Design the protective earth contact of an outdoor charging plug, 40,000 a year: it must touch before the live contacts and part after them, and carry a fault of up to 80,000 A²s. With the plug's face as datum, its tip stands 4 mm back and the live metal beside it starts at 9 mm; it is 6 mm across where it mates, runs through a 6.1 mm hole in the nose between 29 and 36 mm with a 4.5 × 1 mm O-ring centred at 32 mm, and is held between the nose at 36 mm and a retainer sleeve that begins at 38 mm, has a 7.2 mm bore and ends at 52 mm. A stranded 6 mm² core and a 0.5 mm² coding wire both join its rear end before it is drawn back into the sleeve, and mating may push or pull it with 100 N.

Earth must touch first. The tip widens from 3 to 6 mm over its first 2 mm to find the socket's contact. Full diameter is therefore reached 6 mm behind the face, still 3 mm ahead of the live metal.

The barrel has a 4.2 mm hole, 8 mm deep, so the core and the coding wire share one crimp. Its 6.6 mm outside still enters the 7.2 mm sleeve. A 1 mm side hole lets the wires be checked.

I choose copper, which is soft enough for the 1.2 mm barrel wall to close round two unequal wires, and silver-plate it against tarnish. The current's thinnest section, 15.9 mm² under the O-ring groove, warms by only 80,000 × 0.0178 / (15.9² × 3.45) = 1.6 K in a fault.

The 8.8 mm collar leaves a 0.8 mm ledge on the sleeve's end, where 100 N makes 100 / 20 = 5 MPa. Turning from bar cuts collar, groove and barrel true to one axis.

CAD program (CadQuery, mm):

```python
"""Earth pin."""

import cadquery as cq

EARTH_PIN = (6, 6, 8.8, 6.6, 4.2, 7.2)  # a double crimp, for the earth core and the coding link
PIN_TIP = 4
POINT_L = 2
GROOVE_X = 32
GROOVE_W = 1.5
GROOVE_DEPTH = 0.75
COLLAR_X, COLLAR_T, BARREL_END, CRIMP_DEPTH = 36, 2, 48, 8
FUNNEL, SIGHT_X, SIGHT_D = 0.25, 41, 1  # lead-in and inspection hole of the barrel


def point_of(d, tip):
    """Half section of a pin's lead-in."""
    return [(0, tip), (d / 4, tip), (d / 2, tip + POINT_L)]


front = point_of(EARTH_PIN[0], PIN_TIP)

_, shank, collar, barrel, hole, _ = (d / 2 for d in EARTH_PIN)
groove = [
    (shank, GROOVE_X - GROOVE_W / 2),
    (shank - GROOVE_DEPTH, GROOVE_X - GROOVE_W / 2),
    (shank - GROOVE_DEPTH, GROOVE_X + GROOVE_W / 2),
    (shank, GROOVE_X + GROOVE_W / 2),
]
contact = (
    cq.Workplane("XZ")
    .polyline([
        *front, *groove,
        (shank, COLLAR_X), (collar, COLLAR_X),
        (collar, COLLAR_X + COLLAR_T), (barrel, COLLAR_X + COLLAR_T),
        (barrel, BARREL_END), (hole + FUNNEL, BARREL_END), (hole, BARREL_END - FUNNEL),
        (hole, BARREL_END - CRIMP_DEPTH), (0, BARREL_END - CRIMP_DEPTH - 0.6 * hole),
    ])
    .close()
    .revolve(360, (0, 0, 0), (0, 1, 0))
)
sight = cq.Workplane("XZ").center(0, SIGHT_X).circle(SIGHT_D / 2).extrude(collar)

result = contact.cut(sight)
```
